Three joints of a small robot share one worm drive, and this is its frame. With the wheel's centre at x = 0 and x running along the worm to the motor, the frame holds a worm of 11.9 mm outside diameter, in a flanged bush of 8 mm ending at x = -11 and a plain bush of 12 mm from 12.8 to 18.8. The motor's face is at 21, with a 12 mm pilot 2 mm long and two M2.5 threads 17 mm apart. Wheels are 8 mm wide: 32.6 mm in diameter at 20 mm from the worm, or 27.6 at 17.5. Two M3 screws at x 17.5, 10.2 either side of the worm's axis, fix it from the left or the right, 11 mm from the wheel's middle plane. Torque at the larger wheel reaches 8 N m, on a 15 mm pitch radius; room across the axis is 30 mm, and the need is 1,200 a year.

One block must serve both wheels and both hands, so it is symmetrical about the wheel's plane: 22 mm wide, milled from 6061-T6, with the M3 holes tapped from both sides.

The bush seats, 8 and 12 mm, lie on one axis. The worm enters through the 12 mm bore, which the motor's pilot then closes. A window in the middle, 18.5 x 12.8 mm, gives room for the thread. A round cut of 16.8 mm radius clears the larger wheel by 0.5 mm, and the smaller one fits within it too.

At 8 N m the worm pushes with 8 / 0.015 = 533 N. Two ribs beside the window carry that, about 33 mm² each after their holes, so 8 MPa. The motor's long screws run through these ribs from the front, which clamps block and motor together. The front is only 11 mm high; the motor end grows to 27 mm for the mounting screws.

The part in CadQuery (millimetres):

```python
"""Worm block. The worm's axis is x; the wheel lies above it."""

import cadquery as cq

MOTOR_BOSS = 12
MOTOR_SCREWS = 17
WORM_PD = 10
HEAVY_M = 1
HEAVY_Z = 30
WHEEL_OVER = 2.6
HEAVY_OD = HEAVY_M * HEAVY_Z + WHEEL_OVER
HEAVY_CD = (WORM_PD + HEAVY_M * HEAVY_Z) / 2
BLOCK_FRONT, BLOCK_REAR, BLOCK_T, BLOCK_SCREW = -11, 21, 22, (17.5, 10.2)
CLEAR = {2: 2.4, 2.5: 2.9, 3: 3.4, 4: 4.5}


def mirrored(*half):
    """Corners above the x axis, followed by their images below it."""
    return [*half, *((x, -z) for x, z in reversed(half))]


s, z = BLOCK_SCREW
screws = [(s, z), (s, -z)]
front = cq.Workplane("YZ", origin=(BLOCK_FRONT, 0, 0))
rear = cq.Workplane("YZ", origin=(BLOCK_REAR, 0, 0))

block = (
    cq.Workplane("XZ")
    .polyline(mirrored((BLOCK_FRONT, 5.5), (6, 5.5), (13.5, 13.5), (BLOCK_REAR, 13.5)))
    .close()
    .extrude(BLOCK_T / 2, both=True)
)
block = block.edges("|Y").filter(lambda e: abs(e.Center().x - 6) > 0.1).fillet(1)
block = block.edges("|Y").filter(lambda e: abs(e.Center().x - 6) < 0.1).fillet(3.1)

wheel = cq.Workplane("XZ").center(0, HEAVY_CD).circle((HEAVY_OD + 1) / 2).extrude(BLOCK_T, both=True)
pocket = cq.Workplane("XY").box(18.5, 12.8, 30).edges("|Z").fillet(2.05).translate((1.75, 0, 0))
block = block.cut(wheel).cut(pocket)

block = block.cut(rear.circle(MOTOR_BOSS / 2).extrude(-11))
block = block.cut(front.circle(8 / 2).extrude(4))
block = block.cut(
    front.pushPoints([(-MOTOR_SCREWS / 2, 0), (MOTOR_SCREWS / 2, 0)])
    .circle(CLEAR[2.5] / 2)
    .extrude(BLOCK_REAR - BLOCK_FRONT)
)
block = block.cut(cq.Workplane("XZ").pushPoints(screws).circle(2.5 / 2).extrude(BLOCK_T / 2, both=True))
for y, depth in ((-BLOCK_T / 2, -9), (BLOCK_T / 2, 9)):  # tapped from both sides: it fits left and right
    block = block.cut(cq.Workplane("XZ", origin=(0, y, 0)).pushPoints(screws).circle(3 / 2).extrude(depth))

result = block
```
